- Fixed gear on a robot's neck. A motor in the head drives a pinion round it and so turns the head 45° each way.
- Datum: the post's shoulder, z up; the robot faces -y.
- Post: 22.97 mm, 20 mm long above the shoulder, hollow for cables; a key, 3 mm wide, stands 1.2 mm out of it towards +x, from z 2 to 18.
- Pinion: steel, module 1, 30 teeth, each thinned by 0.1 mm, from z 12.4 to 20.4; axis 45 mm away, straight ahead when the head looks forward.
- End stop: a 5 mm steel pin turns with the head at radius 24, straight behind, from below up to z 20. The head must stop at about 50° each way.
- Torque on this gear: 3.8 N m at most.
- Runs dry and should be quiet. 200 a year.

A 45 mm axis distance and a 30-tooth pinion fix 60 teeth of module 1, pitch radius 30 mm. I choose brass, which runs well against steel even when dry and cuts cleanly. The blank is turned, then hobbed.

The peak force is 3.8/0.03 = 127 N. On a face 7 mm wide this bends a tooth with about 43 MPa. The teeth are thinned by 0.1 mm, like the pinion's, which makes 0.2 mm of play, 0.4° at the head.

A hub 13 mm high lifts them to the pinion's level. It is 37 mm across, so the stop pin passes it with 3 mm to spare. The pin ends in a curved slot, 5.6 mm wide, that spans 50° each way, so the gear is the end stop too. The slot leaves only 2 mm under the teeth, but it lies behind, and the pinion never gets there.

A broached keyway takes the torque. An M4 set screw on the key holds the gear down.

CAD program (build123d, mm):

```python
"""Neck gear."""

import math
from build123d import *

RISE = (Align.CENTER, Align.CENTER, Align.MIN)
UP = (0, 0, 1)
LEFT = (1, 0, 0)
MODULE = 1
GEAR_TEETH = 60
BACKLASH = 0.1
GEAR_BORE = 23
GEAR_HUB_D = 37
GEAR_HUB_H = 13
GEAR_W = 7
KEY = 3
KEY_HUB = 1.4
PAN_STOP = 50
STOP_R = 24
STOP_PIN = 5


def facing(point, way):
    return Location(Plane(point, z_dir=way))


def spur_outline(teeth):
    """Involute teeth of 20 degrees, the first on +x."""
    pitch, pressure = MODULE * teeth / 2, math.radians(20)
    base, tip, root = pitch * math.cos(pressure), pitch + MODULE, pitch - 1.25 * MODULE
    involute = lambda a: math.tan(a) - a
    half = lambda r: (math.pi * MODULE / 2 - BACKLASH) / (2 * pitch) + involute(pressure) - involute(math.acos(min(base / r, 1)))
    spot = lambda r, a: (r * math.cos(a), r * math.sin(a))
    edges, radii = [], (root, pitch, tip)
    for k in range(teeth):
        a, b = 2 * math.pi * k / teeth, 2 * math.pi * (k + 1) / teeth
        rising, falling = [spot(r, a - half(r)) for r in radii], [spot(r, a + half(r)) for r in radii[::-1]]
        edges += [Edge.make_three_point_arc(*rising), Edge.make_three_point_arc(rising[-1], spot(tip, a), falling[0]), Edge.make_three_point_arc(*falling)]
        edges.append(Edge.make_three_point_arc(falling[-1], spot(root, (a + b) / 2), spot(root, b - half(root))))
    return Face(Wire(edges))


SET_SCREW_Z = GEAR_HUB_H / 2


def stop_slot():
    with BuildSketch() as slot:
        SlotArc(Edge.make_circle(STOP_R, start_angle=90 - PAN_STOP, end_angle=90 + PAN_STOP), STOP_PIN + 0.6)
    return slot.sketch


with BuildPart() as gear:
    Cylinder(GEAR_HUB_D / 2, GEAR_HUB_H, align=RISE)
    extrude(Pos(0, 0, GEAR_HUB_H) * spur_outline(GEAR_TEETH), amount=GEAR_W, dir=UP)
    extrude(Pos(0, 0, GEAR_HUB_H) * stop_slot(), amount=GEAR_W, dir=UP, mode=Mode.SUBTRACT)
    Hole(GEAR_BORE / 2)
    Box(GEAR_BORE / 2 + KEY_HUB, KEY, GEAR_HUB_H + GEAR_W, align=(Align.MIN, Align.CENTER, Align.MIN), mode=Mode.SUBTRACT)
    Cone(GEAR_BORE / 2 + 0.3, GEAR_BORE / 2, 0.3, align=RISE, mode=Mode.SUBTRACT)
    with Locations(facing((0, 0, SET_SCREW_Z), LEFT)):
        Cylinder(2, GEAR_HUB_D, align=RISE, mode=Mode.SUBTRACT)

result = gear.part
```
